A tracked robot carries each track frame beside its hull on four stand-offs. Design the stand-off; 320 are needed a year.

Taking the hull's outer face as datum:
- The hull wall is 6 mm mild steel with a 20.2 mm hole. It must stay watertight.
- The frame's inner plate begins 40 mm out. It is 6 mm thick with a 15 mm hole, and a spacer fills the far 2.5 mm of that hole.
- An M10 bolt comes through the frame and reaches 20 mm inward past the plate's near face.
- Worst load: 1.3 kN upward on each stand-off, acting 100 mm out, at the track's middle.
- All four must enter the frame together, although each may sit 0.2 mm out of place.
- Mud, water and grit outside.

A round stand-off with a thread and two locating ends is a lathe part. It is S235 so that it welds to the hull without preheating.

A 20 mm spigot enters the wall by 4 mm and places the stub for welding. The body is 32 mm in diameter and 40 long. At the wall the load bends it with 1.3 kN × 100 mm = 130 N m, which gives about 40 MPa in the solid section.

The outer pilot is 14.4 mm in a 15 mm hole. That 0.6 mm of play lets four welded stubs enter one frame. It stands 3 mm proud, which fits in the 3.5 mm that the spacer leaves.

The M10 thread is 26 mm deep from the pilot's end, so the bolt engages 23 mm and stops short of the thread's end. The hole is blind, with about 14 mm of solid steel behind it, so no water reaches the hull through the bolt.

The model, in CadQuery:

```python
"""Frame stub."""

import cadquery as cq

PITCH = {10: 1.5}
CORE = {10: 8.5}
TRACK_Y = 325
PLATE_T = 6
FRAME_IN = 54
FRAME_OUT = FRAME_IN + PLATE_T
STUB_SPIGOT, STUB_PILOT = (20, 4), (14.4, 3)  # into the hull's side, and into the frame with room for the weld's pull
HULL_Y = 225


def tapped(body, d, depth, *places):
    """Blind threads, drilled three pitches deeper."""
    core, deep = CORE[d], depth + 3 * PITCH[d]
    hole = (
        cq.Workplane("XZ")
        .polyline([(0, 0), (d / 2, 0), (d / 2, -depth), (core / 2, -depth), (core / 2, -deep), (0, -deep - 0.3 * core)])
        .close()
        .revolve(360, (0, 0), (0, 1))
    )
    for place in places:
        body = body.cut(hole.translate(place))
    return body


STUB_H = TRACK_Y - FRAME_OUT - HULL_Y


def make_frame_stub():
    (spigot, sunk), (pilot, proud) = STUB_SPIGOT, STUB_PILOT
    body = cq.Workplane("XY").circle(32 / 2).extrude(STUB_H).faces("<Z or >Z").edges().chamfer(1)
    lower = cq.Workplane("XY").circle(spigot / 2).extrude(-sunk).faces("<Z").edges().chamfer(0.5)
    upper = (
        cq.Workplane("XY")
        .workplane(offset=STUB_H)
        .circle(pilot / 2)
        .extrude(proud)
        .faces(">Z")
        .edges()
        .chamfer(0.5)
    )
    return tapped(body.union(lower).union(upper), 10, 26, (0, 0, STUB_H + proud))


result = make_frame_stub()
```
